I need the piece that fixes a magnet rotor to a small flat motor. Heights are from the top of the motor's bell, which turns with the shaft.

The shaft is 2.98 mm, reaches 6.5 mm up and has a flat 1.2 mm from its axis. The rotor's base is a steel disc, 1.5 mm thick with a 7 mm hole, which must sit with its underside at 1.0 mm and run true. Above the disc, a plastic cage leaves a 9.2 mm hole round the axis and a notch 2.2 mm wide, through which a tool can reach in at 4.5 mm height. A fixed cover lies at 7.5 mm.

The drive gives 7.6 mN m at up to 2,500 rpm, and the magnets pull the rotor up with roughly 2 N. The joint to the shaft must come apart for service.

Brass C360 cuts cleanly, and turning bore, spigot and shoulder in one chucking makes the disc run true.

The spigot is 2.5 mm long. It passes through the 1.5 mm disc and stands on the bell, so the disc sits at 1.0 mm without a gauge. It is knurled to 7.06 mm over the crests, which bite into the 7 mm hole. That press could close the bore on the shaft, so the bore is relieved to 3.3 mm along the spigot; the 3 mm fit is in the 4 mm of body above.

The body is 9 mm across, inside the cage's hole, and ends at 6.5 mm, 1 mm under the cover. An M2 set screw at half its height bears on the shaft's flat and holds against the magnets' pull. Even on the edge of a 1 mm tip, the torque puts only 7.6 / 0.5 = 15 N. A chamfer on the spigot's end eases the pressing.

The part in build123d (millimetres):

```python
"""Hub. Z = 0 is at the shoulder on the disc, 2.5 mm above the top of the motor's bell."""

from build123d import *

HUB_BORE = 3
HUB_D = 9
HUB_H = 4
HUB_CHAMFER = 0.3
SPIGOT_D = 7
SPIGOT_L = 2.5
RELIEF_D = 3.3
SET_SCREW_D = 2
KNURL_D = SPIGOT_D + 0.06  # over the crests, which bite into the steel disc
UP = (Align.CENTER, Align.CENTER, Align.MIN)
DOWN = (Align.CENTER, Align.CENTER, Align.MAX)


def backward(y, z):
    return Plane((0, y, z), x_dir=(1, 0, 0), z_dir=(0, 1, 0))


# Its knurled spigot is pressed through the steel disc and stands on the motor's bell, which sets the magnets' height.
# The bore is relieved there, so that the press fit can't close it on the shaft; a set screw bears on the shaft's flat
with BuildPart() as hub:
    Cylinder(HUB_D / 2, HUB_H, align=UP)
    Cylinder(KNURL_D / 2, SPIGOT_L, align=DOWN)
    chamfer([hub.edges().filter_by(GeomType.CIRCLE).sort_by(Axis.Z)[end] for end in (0, -1)], HUB_CHAMFER)
    Hole(HUB_BORE / 2)
    Cylinder(RELIEF_D / 2, SPIGOT_L, align=DOWN, mode=Mode.SUBTRACT)
    with Locations(backward(0, HUB_H / 2)):
        Cylinder(SET_SCREW_D / 2, HUB_D, align=UP, mode=Mode.SUBTRACT)  # M2

result = hub.part
```
